The wearer of a walking exoskeleton stands in ordinary shoes on a metal foot plate. A layer is needed between shoe and plate that grips the shoe and covers a film pressure sensor.

- Plate outline for the left foot, apart from small cut-outs that may be covered, as corners (x outward, y rearward from the ankle, radius), in mm: (-44, 82, 38), (-40, 0, 150), (-48, -45, 100), (-48, -155, 62), (-20, -192, 42), (28, -192, 45), (60, -151, 55), (60, -58, 40), (46, -24, 60), (42, 82, 38). The right foot mirrors it.
- Sensor: 0.4 mm thick, with 25 mm cells under heel, ball and toe. It must feel the load through the layer.
- Straps rise 2 mm or more outside the plate's edge beside the instep.
- Load: up to 1,120 N on the ball of the foot.
- Dry rooms; wiped clean between users.

Yearly need: 20.

Rubber grips a shoe, passes pressure to the cells and can be wiped clean. I take EPDM sheet, 3 mm thick: several times the film's 0.4 mm, so the film's edges do not show through as ridges, yet thin enough to keep the foot low.

The piece follows the plate's outline, 274 × 108 mm, and covers its cut-outs. A larger one would rub on the straps, and a smaller one would leave metal under the shoe's edge.

There are no holes, recesses or marked faces. The same piece therefore fits the left foot one way up and the right foot the other, and one cutting pattern covers all twenty. It is cut from flat sheet and glued down over the film.

The model, in OpenSCAD:

```openscad
// Insole.

$fn = 360;

insole_t = 3;
sole_in = -48;
sole_out = 60;
sole = [
    [-44, 82, 38], [-40, 0, 150], [sole_in, -45, 100], [sole_in, -155, 62],
    [-20, -192, 42], [28, -192, 45], [sole_out, -151, 55], [sole_out, -58, 40],
    [46, -24, 60], [42, 82, 38]
];  // corners and radii

function xy(p) = [p[0], p[1]];
function unit(v) = v / norm(v);

// Arc of radius r tangent to both sides of corner p, between points a and b
function corner_arc(a, p, b, r) =
    let (
        u = unit(a - p),
        v = unit(b - p),
        half = acos(u * v) / 2,
        centre = p + unit(u + v) * r / sin(half),
        start = p + u * r / tan(half) - centre,
        a0 = atan2(start[1], start[0]),
        turn = sign(v[0] * u[1] - v[1] * u[0]) * (180 - 2 * half),
        n = max(1, ceil($fn * abs(turn) / 360))
    )
    [for (i = [0:n]) centre + r * [cos(a0 + turn * i / n), sin(a0 + turn * i / n)]];

// An outline through [x, y, corner radius]
module rounded_outline(points) {
    n = len(points);
    polygon([
        for (i = [0:n - 1])
            let (
                a = xy(points[(i + n - 1) % n]),
                p = xy(points[i]),
                b = xy(points[(i + 1) % n]),
                r = points[i][2]
            )
            each (r > 0 ? corner_arc(a, p, b, r) : [p])
    ]);
}

module slab(z0, z1) {
    translate([0, 0, z0])
        linear_extrude(height = z1 - z0)
            children();
}

slab(-insole_t / 2, insole_t / 2)
    rounded_outline(sole);
```
